A hand-brake cable pulls a lever on a brake caliper, and this part holds the end of its sheath against up to 800 N, pushing back towards the caliper. It is fixed to a flat seat with two M6 threads, milled into the caliper's casting, which rises again 9 mm behind the line through the threads, so the foot must end short of that: taking the first thread and the seat as datum, with the cable's direction as forward, the second thread lies 3.6 mm back and 15.6 mm to the left, and the cable runs parallel to the seat, 19.5 mm above it and 0.5 mm to the right. The sheath's end fits a 16 mm hole, and its collar bears on a face 54.5 mm forward that looks away from the caliper; with road salt and stones about, 50,000 of these are needed each year.

The sheath needs a wall square to the cable and the bolts need a flat foot, so one bent plate does both. It is 5 mm S355 in the cold-forming grade S355MC, because the bend's inside radius is only 4 mm.

The push acts 17 mm above the middle of the foot: 800 × 17 = 13.6 N·m. The foot is 21 mm wide between bolts and bend, which gives 155 MPa of bending and 8 MPa of compression, under half the yield of 355 MPa.

The wall is 33.5 mm high and widens just after the bend, leaving at least 4 mm of metal beside the eye. The eye's edge is only 2.5 mm from the end of the bend. Punched in the flat it would be pulled out of round, so it is drilled after bending. The two 6.6 mm bolt holes are pierced in the progressive die. Zinc plating follows.

The part in CadQuery (millimetres):

```python
"""Cable bracket."""

import math
import cadquery as cq

LUG_BOLTS = [(31, -42.5), (31, -26.5)]
LUG_BOLT_D = 6
BRACKET_T, BRACKET_R, BRACKET_ANGLE, BRACKET_REACH, BRACKET_H = 5, 4, -13, 49.5, 33.5
BRACKET_SIDES, EYE, EYE_D = (-10, 11), (-0.5, 19.5), 16


def polar(r, angle):
    return r * math.cos(math.radians(angle)), r * math.sin(math.radians(angle))


def outline(corners):
    """A sketch from corners (x, y) or (x, y, radius)."""
    points = [c[:2] for c in corners]
    sketch = cq.Sketch().polygon([*points, points[0]])
    for x, y, *radius in corners:
        if radius:
            corner = cq.selectors.NearestToPointSelector((x, y, 0))
            sketch = sketch.reset().vertices(corner).fillet(radius[0])
    return sketch.reset()


BRACKET_HOLES = [(0, 0), polar(math.dist(*LUG_BOLTS), 90 - BRACKET_ANGLE)]
BRACKET_FOOT = [(7, BRACKET_SIDES[1], 5), (2.5, 25.5, 6), (-13.5, 22, 6), (-6, BRACKET_SIDES[0], 6)]
BRACKET_EYE = [(BRACKET_SIDES[0], 10, 2), (-13.5, 13.5, 3), (-11.5, BRACKET_H, 3), (12.5, BRACKET_H, 3), (BRACKET_SIDES[1], 9.5)]  # y, z; it widens only after the bend

profile = outline([(-20, 0), (BRACKET_REACH + BRACKET_T, 0, BRACKET_R + BRACKET_T), (BRACKET_REACH + BRACKET_T, BRACKET_H),
                   (BRACKET_REACH, BRACKET_H), (BRACKET_REACH, BRACKET_T, BRACKET_R), (-20, BRACKET_T)])
foot = (
    outline([*BRACKET_FOOT, (BRACKET_REACH, BRACKET_SIDES[0]), (BRACKET_REACH, BRACKET_SIDES[1])])
    .push(BRACKET_HOLES)
    .circle(LUG_BOLT_D / 2 + 0.3, mode="s")
    .reset()
)
eye = (
    outline([(BRACKET_SIDES[1], 0), (BRACKET_SIDES[0], 0), *BRACKET_EYE])
    .push([EYE])
    .circle(EYE_D / 2, mode="s")
    .reset()
)

plan = cq.Workplane("XY").placeSketch(foot).extrude(BRACKET_H)
upright = cq.Workplane("YZ").workplane(offset=BRACKET_REACH).placeSketch(eye).extrude(BRACKET_T)

bracket = (
    cq.Workplane("XZ")
    .placeSketch(profile)
    .extrude(30, both=True)
    .intersect(plan.union(upright))
)

result = bracket
```
